Main body of a dicing saw's air bearing spindle; 1,500 a year. Datum: bore axis (x across, y up) and rear face, z = 0. Angles run from x towards y.

- Saw slide on top: four M5 at x ±26.5, z 26.5 and 106.5. Attachments below: four M6 at x ±9, z 9.5 and 114, and a 3 mm pin at x −9, z 104.
- Underside at most 26.2 below the axis.
- Two bushes, 38.04 across, at z 0–40 and 72–141, aligned for 0.01 films; air enters on top at z 34.5 and 109.
- Motor housing behind: M4 at x ±27, y −6 and 20; air at y 24; water at (±16, 23.5) and (±18.75, −18.75), through the −x side first, then round the motor, then through the +x side; spent air at x 23.5.
- Nose at z 142, on radius 22.5: M3 at 30, 75, 105, 135, 210, 260, 330°; 2 mm dowels at 45, 225°; air at 90, 298°; spent air at 272°.
- Blade cover: M4 at (±26, 18), z 142.
- Air 0.55 MPa; water 0.3 MPa; about 200 W of film heat; deionised spray.

Two bushes must stay in line to a few micrometres while 200 W flows into the metal around them, in a wet place. I use stainless 304, investment cast to the outer shape, then milled, gun-drilled and stress relieved.

Both 38 mm seats are ground in one holding with the front face. Between them a 35 mm chamber stays as cast and leaves a shoulder for the front bush.

In each side two 4.5 mm water drillings meet in a vee, above and below the bore, so top and bottom cool alike. The water reaches the +x side last, warmed by the motor; each kelvin between the sides bows the housing sideways by about 1 µm, so the flow must keep them within a few kelvin. The drillings keep at least 2.9 mm of wall to the seats. Each vee ends in an M6 port in the front face, for deburring and flushing, then plugged.

A 3.5 mm gallery under the top carries air forward. Two cross drillings lead from it to the bushes, and screws close their outer ends.

The underside lies 26 mm below the axis and is relieved by 0.4 mm between two pads, so only the pads need finishing flat.

The model, in CadQuery:

```python
"""Bearing housing."""

import math
import cadquery as cq

G18 = 9.73  # 1/8 pipe thread, parallel; this housing has none
PITCH = {2.5: 0.45, 3: 0.5, 4: 0.7, 5: 0.8, 6: 1, 10: 1.5, G18: 0.907}
CORE = {2.5: 2.05, 3: 2.5, 4: 3.3, 5: 4.2, 6: 5, 10: 8.5, G18: 8.8}
EDGE = 0.3  # broken edges
BODY = 64
HALF = BODY / 2
UNDER = 26  # under the axis, so that wafer and film frame pass beneath; the blade reaches 27.78
BELLY_R, BELLY_Y = 36.5, HALF - UNDER  # the two lower corners are rounded about this height
BEARING_L = 142
TOP_L = 139  # the mounting face ends here; ahead of it the housing steps down to the top of the nose
MOUNT_X, MOUNT_Z, MOUNT_DEPTH = 26.5, (26.5, 106.5), 10  # four M5 that hang the spindle under the saw's slide
GUARD_X, GUARD_Y, GUARD_DEPTH = 26, 18, 8  # two M4 in the front face carry the saw's blade cover
FOOT_X, FOOT_Z, FOOT_DEPTH, FOOT_DRILL = 9, (9.5, 114), 5, 6.5  # four M6 in the pads of the underside
FOOT_PIN_D, FOOT_PIN_Z, FOOT_PIN_DEPTH = 3, 104, 5
RELIEF_Z, RELIEF = (28, 95.5), 0.4  # between the pads
TIE_X = 27
TIE_Y = (-6, 20)
TIE_DEPTH = 9.5
GALLERY_R, GALLERY_D, GALLERY_END = 24, 3.5, 130  # supply along the top
SUPPLY, REAR_VENT, FRONT_VENT, FRONT_FEED = 90, 0, 272, 298  # angles of the passages
FEED_Z, FEED_SINK_D, FEED_SINK = (34.5, 109), 6.2, 3.2  # cross drillings to the bushes, shut by M2.5 screws
FEED_THREAD = 4.5
DUCT_D, NOSE_DUCT_L = CORE[2.5], 16  # drillings in the nose, and from the gallery to it
REAR_VENT_R, REAR_VENT_D, FRONT_VENT_D = 23.5, 4, 3.5  # lead spent air from the bushes into the motor room and the nose
VENT_NOTCH = 4
VENT_POCKET, FEED_POCKET, AIR_POCKET_W = (25, 11), (16, 15.5), 3  # open the bore to these drillings: diameter and offset
DUCT_SEAT = (4.2, 0.75)
WATER_D = 4.5
UPPER_LEG, LOWER_LEG, VEE_TIP, VEE_OVER = (16, 23.5), (18.75, -18.75), (26.5, 0, 133), 1
FLUSH_DEPTH = 11
FLUSH_THREAD = 6.5
BUSH_SEAT = 38
CHAMBER_D = 35
REAR_BUSH_L, FRONT_BUSH_Z = 40, (72, 141)
FRONT_ROWS = (77, 102, 114, 136)
FRONT_SPLIT = 108
REAR_SEAT_L = REAR_BUSH_L + AIR_POCKET_W
NOSE_D = 51
STACK_R = 22.5
STACK_DEPTH = 9.5
STACK_ANGLES, COVER_ANGLES = (30, 75, 135, 210, 260), (105, 330)  # five screws hold the nose's plates, two more its end cover
DOWEL_D = 2
DOWEL_ANGLES = (45, 225)
DOWEL_DEPTH = 7
REAR = cq.Workplane(cq.Plane((0, 0, 0), (-1, 0, 0), (0, 0, -1)))
FRONT = cq.Workplane("XY", origin=(0, 0, BEARING_L))
TOP = cq.Workplane(cq.Plane((0, HALF, 0), (0, 0, 1), (0, 1, 0)))  # x along the spindle, y across
UNDERSIDE = cq.Workplane(cq.Plane((0, -UNDER, 0), (0, 0, 1), (0, -1, 0)))


def polar(r, angle, z=0):
    return r * math.cos(math.radians(angle)), r * math.sin(math.radians(angle)), z


def pair(x, *rest):
    """A place on the near side and its mirror image on the far side."""
    return [(-x, *rest), (x, *rest)]


def drilled(d, depth, start, direction):
    """A hole that ends in the point of a 118 degree drill."""
    shank = cq.Solid.makeCylinder(d / 2, depth, start, direction)
    point = cq.Solid.makeCone(d / 2, 0, 0.3 * d, start + direction * depth, direction)
    return cq.Workplane(obj=shank).union(cq.Workplane(obj=point))


def drill_depth(d, thread_depth):
    return thread_depth + 3 * PITCH[d]


def tapped(d, depth):
    """Core, thread and their depths, as cboreHole takes them."""
    return CORE[d], d, depth, drill_depth(d, depth)


NOSE_SCREWS = [polar(STACK_R, a)[:2] for a in sorted(STACK_ANGLES + COVER_ANGLES)]
AIR_POCKETS = [(*VENT_POCKET, REAR_VENT, REAR_BUSH_L + AIR_POCKET_W / 2), (*VENT_POCKET, FRONT_VENT, FRONT_SPLIT), (*FEED_POCKET, FRONT_FEED, FRONT_ROWS[-1])]
FRONT_VENT_L, FRONT_FEED_L = (BEARING_L - z + AIR_POCKET_W / 2 for *_, z in AIR_POCKETS[1:])
MOUNT_HOLES = [(z, x) for z in MOUNT_Z for x in (-MOUNT_X, MOUNT_X)]
FOOT_HOLES = [(z, x) for z in FOOT_Z for x in (-FOOT_X, FOOT_X)]
FEED_HOLES = [(z, 0) for z in FEED_Z]
TIE_HOLES = [place for y in TIE_Y for place in pair(TIE_X, y)]
DOWELS = [polar(STACK_R, a)[:2] for a in DOWEL_ANGLES]
LEG_MOUTHS = pair(*UPPER_LEG) + pair(*LOWER_LEG)
FLUSH_PORTS = pair(*VEE_TIP[:2])
WATER_LEGS = [(cq.Vector(*mouth, 0), cq.Vector(*tip)) for mouth, tip in zip(LEG_MOUTHS, 2 * pair(*VEE_TIP))]

# the belly's arcs run from the sides to the underside
side_y = BELLY_Y - math.sqrt(BELLY_R**2 - HALF**2)
under_x = math.sqrt(BELLY_R**2 - (BELLY_Y + UNDER) ** 2)
arc_x, arc_y, _ = polar(BELLY_R, -45)

housing = (
    cq.Workplane("XY")
    .moveTo(-HALF, HALF)
    .lineTo(HALF, HALF)
    .lineTo(HALF, side_y)
    .threePointArc((arc_x, BELLY_Y + arc_y), (under_x, -UNDER))
    .lineTo(-under_x, -UNDER)
    .threePointArc((-arc_x, BELLY_Y + arc_y), (-HALF, side_y))
    .close()
    .extrude(BEARING_L)
)
housing = housing.cut(
    cq.Workplane("XY", origin=(0, NOSE_D / 2, TOP_L)).box(BODY, HALF, BEARING_L, centered=(True, False, False))
)
# the edges round both ends and the top
housing = housing.faces("<Z or >Z or >Y").edges().chamfer(EDGE)

# bore and bush seats
housing = (
    housing.copyWorkplane(FRONT)
    .pushPoints([(0, 0)])
    .hole(CHAMBER_D)
    .pushPoints([(0, 0)])
    .cskHole(BUSH_SEAT, BUSH_SEAT + 2 * EDGE, 90, BEARING_L - FRONT_BUSH_Z[0])
    .copyWorkplane(REAR)
    .pushPoints([(0, 0)])
    .cskHole(BUSH_SEAT, BUSH_SEAT + 2 * EDGE, 90, REAR_SEAT_L)
)

# air passages
for d, offset, angle, z in AIR_POCKETS:
    housing = housing.cut(cq.Workplane("XY", origin=polar(offset, angle, z)).cylinder(AIR_POCKET_W, d / 2))
housing = housing.cut(
    cq.Workplane("XY", origin=polar(REAR_VENT_R, REAR_VENT)).circle(REAR_VENT_D / 2).extrude(REAR_SEAT_L)
)
housing = housing.cut(
    cq.Workplane("XY", origin=polar(REAR_VENT_R / 2, REAR_VENT))
    .box(REAR_VENT_R, REAR_VENT_D, VENT_NOTCH, centered=(True, True, False))
)

# front face
housing = (
    housing.copyWorkplane(FRONT)
    .pushPoints([polar(STACK_R, SUPPLY)])
    .cboreHole(DUCT_D, *DUCT_SEAT, NOSE_DUCT_L)
    .pushPoints([polar(STACK_R, FRONT_FEED)])
    .cboreHole(DUCT_D, *DUCT_SEAT, FRONT_FEED_L)
    .pushPoints([polar(STACK_R, FRONT_VENT)])
    .hole(FRONT_VENT_D, FRONT_VENT_L)
    .pushPoints(NOSE_SCREWS)
    .cboreHole(*tapped(3, STACK_DEPTH))
    .pushPoints(DOWELS)
    .hole(DOWEL_D, DOWEL_DEPTH)
    .pushPoints(pair(GUARD_X, GUARD_Y))
    .cboreHole(*tapped(4, GUARD_DEPTH))
    .pushPoints(FLUSH_PORTS)
    .cboreHole(CORE[6], 6, FLUSH_THREAD, FLUSH_DEPTH)
)

# rear face
housing = housing.cut(drilled(GALLERY_D, GALLERY_END, cq.Vector(*polar(GALLERY_R, SUPPLY)), cq.Vector(0, 0, 1)))
housing = housing.copyWorkplane(REAR).pushPoints(TIE_HOLES).cboreHole(*tapped(4, TIE_DEPTH))
for mouth, tip in WATER_LEGS:
    along = (tip - mouth).normalized()
    housing = housing.cut(drilled(WATER_D, (tip - mouth).Length + 2 * VEE_OVER, mouth - along * VEE_OVER, along))

# mounting face
housing = (
    housing.copyWorkplane(TOP)
    .pushPoints(MOUNT_HOLES)
    .cboreHole(*tapped(5, MOUNT_DEPTH))
    .pushPoints(FEED_HOLES)
    .cboreHole(CORE[2.5], FEED_SINK_D, FEED_SINK, HALF)
    .pushPoints(FEED_HOLES)
    .hole(2.5, FEED_SINK + FEED_THREAD)
)

# underside
housing = (
    housing.copyWorkplane(UNDERSIDE)
    .moveTo(sum(RELIEF_Z) / 2, 0)
    .rect(RELIEF_Z[1] - RELIEF_Z[0], BODY)
    .cutBlind(-RELIEF)
    .pushPoints(FOOT_HOLES)
    .cboreHole(CORE[6], 6, FOOT_DEPTH, FOOT_DRILL)
    .pushPoints([(FOOT_PIN_Z, FOOT_X)])
    .hole(FOOT_PIN_D, FOOT_PIN_DEPTH)
)

result = housing
```
